To lock a rotary table by hand, one M6 screw presses this part down with 2 kN, and the part must pass about 1 kN on to the table's rim, pulling it straight toward the fixed body. Heights count from the body's flat front face and radii from the table's axis: the screw stands at 62.5 mm radius and has a 10 mm head, the face is flat out to 73 mm, and the 112 mm rim has a groove 4 mm wide and 3 mm deep whose lower flank is 15 mm up. Degree marks on the rim, 2 to 8 mm up, must not be rubbed even when the part is loose; it works among oil and chips, and we build 2,000 tables a year with one each.

Half the screw's force has to reach the rim, along the axis, so the clamp is a small lever. It is milled from C45 bar.

- **Lever.** It rocks on a heel 0.5 mm high, whose inner edge is at 70 mm radius. The toe bears on the flank at about 54.7 mm. With the screw at 62.5 mm the toe gets 2 × 7.5 / 15.3 = 1 kN.
- **Toe.** It is 3.5 mm thick, which leaves 0.5 mm in the groove, and 23 mm wide. Its root is 2.5 mm from the middle of the contact, so it bends with 1,000 × 2.5 / (23 × 3.5² / 6) = 53 MPa, low for C45.
- **Marks.** The toe ends 0.4 mm from the groove's floor, while the block stands 1.2 mm off the rim. A loose clamp therefore meets the floor before it can swivel onto the marks.

CAD program (OpenSCAD, mm):

```openscad
// Clamp. About the table's axis, with the heel on z = 0.

$fn = 96;

BODY_T = 55;
TABLE_D = 112;
GROOVE_Z = 70;
GROOVE_D = 106;
CLAMP_R = 62.5;
CLAMP_W = 23;
CLAMP_BLOCK_R = 68.5;
CLAMP_TAIL_R = 74;
CLAMP_TAIL_T = 5.5;
HEEL_W = 4;
HEEL_H = 0.5;
TOE_T = 3.5;
CLAMP_INNER_R = TABLE_D / 2 + 1.2;
TOE_R = GROOVE_D / 2 + 0.4;  // the toe meets the groove's floor before the block can swivel onto the scale
CLAMP_CORNER_R = 2;
CLAMP_H = GROOVE_Z + TOE_T - BODY_T;
CAP_HOLE_D = 6.6;

TURNED_FN = 360;
eps = 0.01;

// The block's outline, with its two outer corners rounded.
module outline() {
    hull() {
        translate([CLAMP_TAIL_R / 2, -CLAMP_W / 2])
            square([CLAMP_TAIL_R / 2 - CLAMP_CORNER_R, CLAMP_W]);
        for (side = [-1, 1])
            translate([CLAMP_TAIL_R - CLAMP_CORNER_R, side * (CLAMP_W / 2 - CLAMP_CORNER_R)])
                circle(r = CLAMP_CORNER_R);
    }
}

// A groove between two radii and two heights.
module groove(inner, outer, start, stop) {
    rotate_extrude($fn = TURNED_FN)
        translate([inner, start])
            square([outer - inner, stop - start]);
}

module clamp() {
    difference() {
        linear_extrude(height = CLAMP_H)
            outline();

        translate([0, 0, -eps])
            cylinder(r = TOE_R, h = CLAMP_H + 2 * eps, $fn = TURNED_FN);
        translate([0, 0, -eps])
            cylinder(r = CLAMP_INNER_R, h = CLAMP_H - TOE_T + eps, $fn = TURNED_FN);
        translate([0, -CLAMP_W / 2 - eps, -eps])
            cube([CLAMP_TAIL_R - HEEL_W, CLAMP_W + 2 * eps, HEEL_H + eps]);
        groove(CLAMP_BLOCK_R, 1.5 * CLAMP_TAIL_R, CLAMP_TAIL_T, CLAMP_H + eps);
        translate([CLAMP_R, 0, -eps])
            cylinder(d = CAP_HOLE_D, h = CLAMP_H + 2 * eps);
    }
}

clamp();
```
